A robot's wrist pivots in a fork. On one side, a drive shaft enters the wrist along the pivot axis. You are designing the part that houses this shaft's bearings and also serves as the wrist's journal on that side.

Zero is the seat in the wrist; plus points out to the fork.

- **Wrist:** a 50 mm bore 13 mm deep, four M5 threads on a 66 mm circle, and a 79 mm recess round the seat.
- **Shaft:** two 6903 bearings (17 × 30 × 7) at −11 to −4 and +26 to +33. A 17 × 28 × 7 seal keeps grease in at the inner end. A gear hub starts at −21.
- **Fork:** a 55 × 72 × 8 seal at +9.5 to +17.5 and a 6910 bearing (50 mm bore) at +19 to +31, which must float axially. The part enters through an 80 mm hole.
- **Outside:** a 44 mm pulley flange turns from +39.5.

Radial load is about 1 kN, and the pivot turns at up to 222°/s. 300 a year.

Everything here shares one axis, so I turn the part from 6061-T6 bar and drill only the flange. Aluminium is strong enough: 1 kN on a hollow 50 mm journal stresses it by only a few MPa. It is too soft for a seal's lip, though, so the part is hard anodised.

From the wrist outwards there is a 42 mm nose round the shaft seal, a 50 mm pilot, 12 mm long, then a 78 mm flange that passes the fork's 80 mm hole. Next come the 55 mm seal track and a 49.98 mm bearing seat. The track ends 0.5 mm short of the bearing, which can therefore float. Beyond it the outside drops to 42 mm and ends 3 mm before the pulley's flange.

Inside, a 30.02 mm bore takes both shaft bearings from the outer end, up to a shoulder. A circlip groove of 31.4 mm holds them. The shaft seal presses into a 28 mm seat on the shoulder's other side.

The flange is 8 mm thick, with its four screw heads sunk 4.5 mm to clear the fork's seal housing.

The fork's seal is pushed on over the track's outer edge, so this edge is a smooth 30° taper from 51 mm up to 55 mm. A plain 0.5 mm chamfer would start at 54 mm, which is 3 mm too wide, and could catch and cut the lip. The taper takes 3.5 mm of the track, which keeps its full diameter from the flange to +15; the lip runs at about +12.

CAD program (CadQuery, mm):

```python
"""Cross cartridge. z points out to the fork; the seat in the wrist, which is the brief's zero, lies at z = 21."""

import math
import cadquery as cq

CLEARANCE = {3: 3.4, 4: 4.5, 5: 5.5, 6: 6.6, 8: 9, 10: 11, 12: 13.5}
COUNTERBORE = {5: 9.5, 6: 11, 8: 14, 10: 18, 12: 20}
SLIP = 0.02  # play of a bearing ring that slides into place
FORK_MID = 9
CHEEK_SEAT = 93
SUPPORT_BEARING, SUPPORT_SEAL = (50, 72, 12), (55, 72, 8)  # 6910 behind a lip seal
SLEEVE_FLANGE_T = 5
CROSS_SEAT_Y = -58
CARTRIDGE_PILOT = 50
CARTRIDGE_FLANGE = 78
CARTRIDGE_CIRCLE = 66
SHAFT_BEARING = (17, 30, 7)
MITRE_BACK = 37
CROSS_SPAN = 54
SHAFT_SEAL, SEAL_LAND = (17, 28, 7), 10  # lip seal where a shaft leaves the grease, and the length that it takes
TRACK_LEAD_D, TRACK_LEAD_ANGLE = 51, 30  # the smooth taper that opens the fork seal's lip: its small end, and its degrees to the axis


def stepped(steps, edge, inside=False):
    """The (radius, z) line along (diameter, from, to) steps, with each outer corner chamfered."""
    line, s = [], -1 if inside else 1
    for k, (d, z0, z1) in enumerate(steps):
        before = k == 0 or s * (d - steps[k - 1][0]) > 2 * edge
        after = k == len(steps) - 1 or s * (d - steps[k + 1][0]) > 2 * edge
        line += [(d / 2 - s * edge, z0), (d / 2, z0 + edge)] if before else [(d / 2, z0)]
        line += [(d / 2, z1 - edge), (d / 2 - s * edge, z1)] if after else [(d / 2, z1)]
    return line


CLIP_GROOVE = (31.4, 1.3)
SLEEVE_FLANGE_Z = CHEEK_SEAT - FORK_MID - MITRE_BACK
JOURNAL_TO = SLEEVE_FLANGE_Z + SLEEVE_FLANGE_T
JOURNAL_FROM = JOURNAL_TO - SUPPORT_BEARING[2]
CROSS_FLANGE_Z = -CROSS_SEAT_Y - MITRE_BACK
SEAL_NOSE = 1

outer = [
    (42, SEAL_NOSE, CROSS_FLANGE_Z - 12),
    (CARTRIDGE_PILOT, CROSS_FLANGE_Z - 12, CROSS_FLANGE_Z),
    (CARTRIDGE_FLANGE, CROSS_FLANGE_Z, CROSS_FLANGE_Z + 8),
    (SUPPORT_SEAL[0], CROSS_FLANGE_Z + 8, JOURNAL_FROM - 0.5),
    (SUPPORT_BEARING[0] - SLIP, JOURNAL_FROM - 0.5, JOURNAL_TO + 1),
    (42, JOURNAL_TO + 1, CROSS_SPAN + 3.5),
]
# The bearings slide in to a shoulder; a lip seal is pressed against its other side.
inner = [
    (SHAFT_SEAL[1], SEAL_NOSE, SEAL_NOSE + SHAFT_SEAL[2]),
    (26, SEAL_NOSE + SHAFT_SEAL[2], SEAL_LAND),
    (SHAFT_BEARING[1] + SLIP, SEAL_LAND, CROSS_SPAN + 3.5),
]


def track_lead():
    """The (radius, z) corners of what is turned off the seal track's outer edge."""
    small, outside, end = TRACK_LEAD_D / 2, SUPPORT_SEAL[0] / 2 + 1, JOURNAL_FROM - 0.5
    return [(small, end), (outside, end), (outside, end - (outside - small) / math.tan(math.radians(TRACK_LEAD_ANGLE)))]


body = (
    cq.Workplane("XZ")
    .polyline(stepped(outer, 0.5) + stepped(inner, 0.5, inside=True)[::-1])
    .close()
    .revolve(360, (0, 0, 0), (0, 1, 0))
)
clip_groove = cq.Workplane("XY", origin=(0, 0, CROSS_SPAN)).circle(CLIP_GROOVE[0] / 2).extrude(CLIP_GROOVE[1])
lead = cq.Workplane("XZ").polyline(track_lead()).close().revolve(360, (0, 0, 0), (0, 1, 0))
body = body.cut(clip_groove).cut(lead)

# flange screws
result = (
    body.copyWorkplane(cq.Workplane("XY", origin=(0, 0, CROSS_FLANGE_Z + 8)))
    .polarArray(CARTRIDGE_CIRCLE / 2, 45, 360, 4)
    .cboreHole(CLEARANCE[5], COUNTERBORE[5], 4.5, depth=8)
)
```
